On each flank of a truck a service opening sits just above the joint between a thick chassis plate and the thin body wall. A removable part must close it. Both outer faces are flush. Take the opening's centre as datum.
- Opening: 120 mm wide, 48 mm high.
- The joint runs level, 40 mm below the centre.
- Two M6 nuts in the body wall: ±76 mm across, 35 mm up.
- Two M6 threads in the chassis plate: ±76 mm across, 91 mm down.
- No load beyond a knock or a hand leaning on it.
- Projection from the wall under 10 mm, heads included.
- Indoors; opened only for service.
- 40 a year; one design should fit left and right.

The four fixing points already span the opening and the joint, so a flat plate is all that is needed. It is cut by laser from 2 mm DC01, 180 x 150 mm with 3 mm corners.

It reaches 90 mm to each side, 48 mm up and 102 mm down from the opening's centre. That leaves 11 to 14 mm from each screw to the edge and covers the opening by at least 24 mm all round.

The upper and lower threads sit in two separate pieces, body and chassis, which won't line up exactly. The holes are therefore 6.6 mm for M6 screws. The pattern is symmetrical from side to side, so the same plate fits both flanks. Button heads bring the projection to about 5 mm.

CAD program (FreeCAD, mm):

```python
"""Tall cover. y runs along the truck and z up from the floor; the opening's centre lies at y = 383, z = 270."""

import FreeCAD as App
import Part
from FreeCAD import Vector

COVER = 2
TALL_COVER, TALL_COVER_SCREWS = (293, 473, 168, 318), [(y, z) for y in (307, 459) for z in (179, 305)]
CLEAR = {3: 3.4, 4: 4.5, 5: 5.5, 6: 6.6, 8: 9, 10: 11, 12: 13.5, 16: 17.5}


def holes(points, d, t):
    return [Part.makeCylinder(d / 2, t + 2, Vector(-1, y, z), Vector(1, 0, 0)) for y, z in points]


def flat_plate(u0, u1, v0, v1, t, r, drilled):
    """A rectangular blank; drilled: (points, diameter) pairs."""
    plate = Part.makeBox(t, u1 - u0, v1 - v0, Vector(0, u0, v0))
    corners = [e for e in plate.Edges if abs(e.CenterOfMass.x - t / 2) < 1e-6]
    plate = plate.makeFillet(r, corners)
    for points, d in drilled:
        plate = plate.cut(holes(points, d, t))
    return plate


result = flat_plate(*TALL_COVER, COVER, 3, [(TALL_COVER_SCREWS, CLEAR[6])])
Part.show(result)
```
